- Supports sheet as it is fed by hand into a pair of rolls.
- Datum: the lower roll's axis, midway along the machine; z up.
- Mounting: front edges of two side plates, each 15 thick, centred at ±168.25, lying 26 in front of the axis. Each has an M5 thread at z = −4.
- The sheet, up to 320 wide and 2.5 thick, enters the nip at z = 15. The lower roll is 30 in diameter.
- While the sheet is bent behind the rolls, its tail levers down on the table's front edge with about 600 N.
- Soft sheet slides over it; hands work around it.
- 2,000 per year, dry workshop.

The tail's load decides this part. Each end takes 300 N at the edge of a 25 mm shelf, and the leg must carry that moment past its single screw: 300 × 23.7 = 7.1 N m. Counting on 30 mm of leg, less the 5.5 hole, sheet of 2.66 mm gives about 250 MPa. Sheet of 2 mm would reach 440, over the yield of S355. So I use 2.66 mm S355, laser cut, folded once at an inside radius of 4, and zinc plated.

The angle is 347 long and runs past both plates' middles. The leg is 26 high, with its holes 14.5 below the shelf's top. It bears on the plate 11.5 below the screw, which therefore pulls with about 650 N, fine for M5.

The shelf's outer corners are rounded to 1.5 for the hands. Its upper front edge, if left sharp, would score soft sheet that slides over it under the tail's 600 N, so it is rounded to 1 mm along its whole length. That brings the load up to 1 mm nearer the plates, which the sums above leave out, on the safe side. The other cut edges are deburred, and all this is done ahead of plating.

The part in OpenSCAD (millimetres):

```openscad
// Table. Its origin is on the plates' front edges, level with the shelf's top.

$fn = 96;

CLEARANCE_HOLE = 5.5;  // M5
SHEET_CORNER_R = 1.5;
ROLL_L = 320;
END_GAP = 0.75;  // between each end of the lower roll's body and the side plate
PLATE_T = 15;
SPAN = ROLL_L + 2 * END_GAP;
PLATE_X = (SPAN + PLATE_T) / 2;
TABLE_L = 347;
TABLE_LEG = 26;
TABLE_T = 2.66;  // 12 gauge: the sheet's tail bears down on the shelf's edge while it is bent
TABLE_BEND_R = 4;
TABLE_SHELF = 25;
TABLE_EDGE_R = 1;  // on the shelf's upper front edge, so that it doesn't score soft sheet; deburr the other cut edges
TABLE_TOP = 10.5;
TABLE_SCREW_Z = -4;

outer_r = TABLE_BEND_R + TABLE_T;
eps = 0.01;

function arc(centre, r, from, to, steps = $fn / 4) =
    [for (k = [0 : steps])
        let (a = from + (to - from) * k / steps)
        centre + r * [cos(a), sin(a)]];

// Section of the folded sheet: y to the right, z up
module folded_section() {
    centre = [-outer_r, -outer_r];
    polygon(concat(
        [[0, -TABLE_LEG]],
        arc(centre, outer_r, 0, 90),
        arc([TABLE_EDGE_R - TABLE_SHELF, -TABLE_EDGE_R], TABLE_EDGE_R, 90, 180),
        [[-TABLE_SHELF, -TABLE_T]],
        arc(centre, TABLE_BEND_R, 90, 0),
        [[-TABLE_T, -TABLE_LEG]]
    ));
}

// What rounding takes off the shelf's front corner at +x
module corner_cutter() {
    translate([TABLE_L / 2 - SHEET_CORNER_R, -TABLE_SHELF + SHEET_CORNER_R, -TABLE_T - eps])
        linear_extrude(TABLE_T + 2 * eps)
            difference() {
                translate([0, -SHEET_CORNER_R - eps])
                    square(SHEET_CORNER_R + eps);
                circle(SHEET_CORNER_R);
            }
}

difference() {
    rotate([90, 0, 90])
        linear_extrude(TABLE_L, center = true)
            folded_section();

    corner_cutter();
    mirror([1, 0, 0]) corner_cutter();

    for (s = [-1, 1])
        translate([s * PLATE_X, eps, TABLE_SCREW_Z - TABLE_TOP])
            rotate([90, 0, 0])
                cylinder(d = CLEARANCE_HOLE, h = TABLE_T + 2 * eps);
}
```
